Round the 750 x 402 mm opening of an acrylic gas chamber, this part holds twenty brass M5 inserts for the knobs that clamp a removable window, 824 x 472 mm, without piercing the chamber wall behind. From the opening's centre they stand at 0, ±131 and ±262 mm across with ±220 mm up, and at ±393 mm across with 0, ±108 and ±216 mm up; each is 12 mm in diameter and 8 mm long, with a head 16 mm wide and 1.5 mm thick at its inner end. The window lands on the insert ends and must leave 2 mm for an 8 mm wide sponge seal beside the opening; seal and gas pressure pull each insert outward with about 40 N. The need is 100 a year.

The inserts are 8 mm long and must stand 2 mm proud, so the part is 6.0 mm thick. That thickness sets the seal's squeeze, so I rout the frame from 8 mm acrylic sheet and face it down instead of trusting the sheet. Acrylic also cements directly to the chamber wall.

Its outline matches the window, which leaves bands of 37 mm at the sides and 35 mm above and below. The seal fits between the opening and the insert holes.

Each hole is 12.2 mm, with a 16.4 mm pocket 1.5 mm deep on the wall side. Once the frame is cemented on, the head is trapped between wall and pocket. A pull of 40 N then shears 4.5 mm of acrylic round a 16 mm head: 40 / (3.14 x 16 x 4.5) = 0.18 MPa. The epoxy round the insert only has to stop it turning: the holes lie outside the sponge seal, and the cement between them and the opening keeps the gas in.

The part in FreeCAD (millimetres):

```python
"""Front flange."""

import FreeCAD as App
import Part
from FreeCAD import Vector

SIDES = -1, 1
FRAME = (824, 472)
MOUTH = (750, 402)
FRAME_R = 12
FLANGE_T = 6
KNOB_U, KNOB_V, KNOB_PITCH = 393, 220, 108
KNOBS = ([(i * KNOB_U / 3, s * KNOB_V) for i in range(-2, 3) for s in SIDES]
         + [(s * KNOB_U, i * KNOB_PITCH) for i in range(-2, 3) for s in SIDES])
INSERT_D = 12
INSERT_HEAD = (16, 1.5)


def holes(places, d, depth):
    return [Part.makeCylinder(d / 2, depth, Vector(x, y, 0)) for x, y in places]


def rounded_plate(size, r, t):
    w, h = size
    plate = Part.makeBox(w, h, t, Vector(-w / 2, -h / 2, 0))
    corners = [e for e in plate.Edges if e.BoundBox.ZLength > t / 2]
    return plate.makeFillet(r, corners)


def border(outside, inside, t):
    return rounded_plate(outside, FRAME_R, t).cut(rounded_plate(inside, 6, t))


flange = border(FRAME, MOUTH, FLANGE_T)
flange = flange.cut(holes(KNOBS, INSERT_D + 0.2, FLANGE_T))
flange = flange.cut(holes(KNOBS, INSERT_HEAD[0] + 0.4, INSERT_HEAD[1]))

result = flange.removeSplitter()
Part.show(result)
```
